- Mounts a servo motor on a robot arm's frame and lets its belt be tightened.
- Datum: the motor's axis at the middle setting; x runs along the belt.
- Motor: 60 mm square flange, Ø50 pilot 3 mm high, four M5 screws on a 70 mm circle at 45°. It weighs 1.3 kg and stands on top, shaft down.
- Frame: two flat ledges beside a 66 mm wide opening, with M4 threads at x ±22, y ±38.
- Adjustment: 2 mm each way along x.
- Belt pull: 125 N at the peak, plus tension.
- Room at every setting: x from −35.5 to 37.5, y ±46.
- Yearly need: 400.

The plate is flat, so I laser-cut it from 5 mm S235, tap it and zinc it. Steel matters for the threads: the motor's M5 screws go straight into the plate, and 5 mm gives them one diameter of engagement without nuts underneath.

It measures 66 × 87 mm. With 2 mm of travel it stays inside the room at both ends. A Ø50.3 hole centres the motor's pilot. Four slots, 4.5 mm wide with 4 mm of travel, stand over the frame's threads, so the fitter draws the plate back, reads the pull and tightens from above. Between pilot hole and motor threads 7 mm of steel is left, and 3 mm outside the slots.

The model, in OpenSCAD:

```openscad
// Lift plate.

$fn = 96;

CLEAR_4 = 4.5;

// 200 W with a 24 V brake
MOTOR_PILOT = 50;
MOTOR_CIRCLE = 70;
MOTOR_SCREW = 5;

PANEL_PLAY = 0.3;
PLATE_T = 5;
PLATE_LENGTH = 66;
PLATE_HALF = 43.5;
SLOT_HALF = 38;
SLOT_TRAVEL = 4;
PLATE_CORNER = 3;
SLOT_X = 22;

module rounded_rectangle(length, width, r) {
    offset(r = r)
        square([length - 2 * r, width - 2 * r], center = true);
}

module slot(travel, d) {
    hull()
        for (x = [-travel / 2, travel / 2])
            translate([x, 0])
                circle(d = d);
}

module motor_spots() {
    for (a = [45 : 90 : 315])
        rotate(a)
            translate([MOTOR_CIRCLE / 2, 0])
                children();
}

linear_extrude(height = PLATE_T)
    difference() {
        rounded_rectangle(PLATE_LENGTH, 2 * PLATE_HALF, PLATE_CORNER);
        circle(d = MOTOR_PILOT + PANEL_PLAY);
        for (x = [-SLOT_X, SLOT_X], y = [-SLOT_HALF, SLOT_HALF])
            translate([x, y])
                slot(SLOT_TRAVEL, CLEAR_4);
        motor_spots()
            circle(d = MOTOR_SCREW);
    }
```
